A mica foil heater of 250 W lies under an aluminium heating plate and burns out wherever it loses contact. This part presses it on.

From the centre, the foil is 150 x 94 mm and 1 mm thick, with 3 mm corners. A tail 12 mm wide carries its leads out to 92 mm at the front, 12 mm to the left of the middle; it needs support too. Six M3 screws with 7 mm spring washers go up into the heating plate, at 0 and ±55 mm lengthwise and ±26 mm across. An insulating board is bonded underneath.

The heating plate runs at 120 °C, and at 150 °C in a fault. It grows more than most metals, and the pressure must survive years of heating and cooling. There is 6.2 mm between the foil's underside and the housing's floor, and the insulation needs most of it. 3,000 a year.

The foil needs support over its whole area, so the plate copies its outline, tail included. I laser-cut it from 1.2 mm galvanised steel. Steel is about three times as stiff as aluminium of the same thickness, so a thin sheet can spread the force of six screws, and zinc protects it if a spill gets this far.

Steel grows less than the aluminium above it. At the outer screws, 61 mm from the middle, the difference over 100 K is 61 x 100 x 0.000011 = 0.07 mm. The holes are 3.6 mm, which gives 0.3 mm round each screw, so the two plates slide past each other and don't buckle. The 7 mm washers still cover the holes well.

The sheet stays flat, with no bends or ribs, since the heater above and the insulation below both need a flat face. Its edges are deburred so that they can't cut the mica.

The model, in FreeCAD:

```python
"""Backing plate."""

import FreeCAD as App
import Part
from FreeCAD import Vector

CLEAR_D = 3.6
PLATE_R = 3
CLAMP_PITCH = (55, 52)
CLAMP_HOLES = [(i * CLAMP_PITCH[0], s * CLAMP_PITCH[1] / 2) for i in (-1, 0, 1) for s in (1, -1)]
HEATER = (150, 94)
HEATER_TAIL_X = -92
HEATER_TAIL_Y = 12
HEATER_TAIL_W = 12
BACKING_T = 1.2


def heater_outline(thickness):
    """With the tail that carries the leads; the backing plate lies under all of it."""
    foil = Part.makeBox(HEATER[0], HEATER[1], thickness, Vector(-HEATER[0] / 2, -HEATER[1] / 2, 0))
    tail = Part.makeBox(
        -HEATER_TAIL_X, HEATER_TAIL_W, thickness,
        Vector(HEATER_TAIL_X, HEATER_TAIL_Y - HEATER_TAIL_W / 2, 0),
    )
    foil = foil.fuse(tail).removeSplitter()
    corners = [e for e in foil.Edges if e.BoundBox.ZLength > thickness / 2]
    return foil.makeFillet(PLATE_R, corners)


backing = heater_outline(BACKING_T)
holes = [Part.makeCylinder(CLEAR_D / 2, BACKING_T + 2, Vector(x, y, -1)) for x, y in CLAMP_HOLES]
backing = backing.cut(Part.makeCompound(holes))

result = backing
Part.show(result)
```
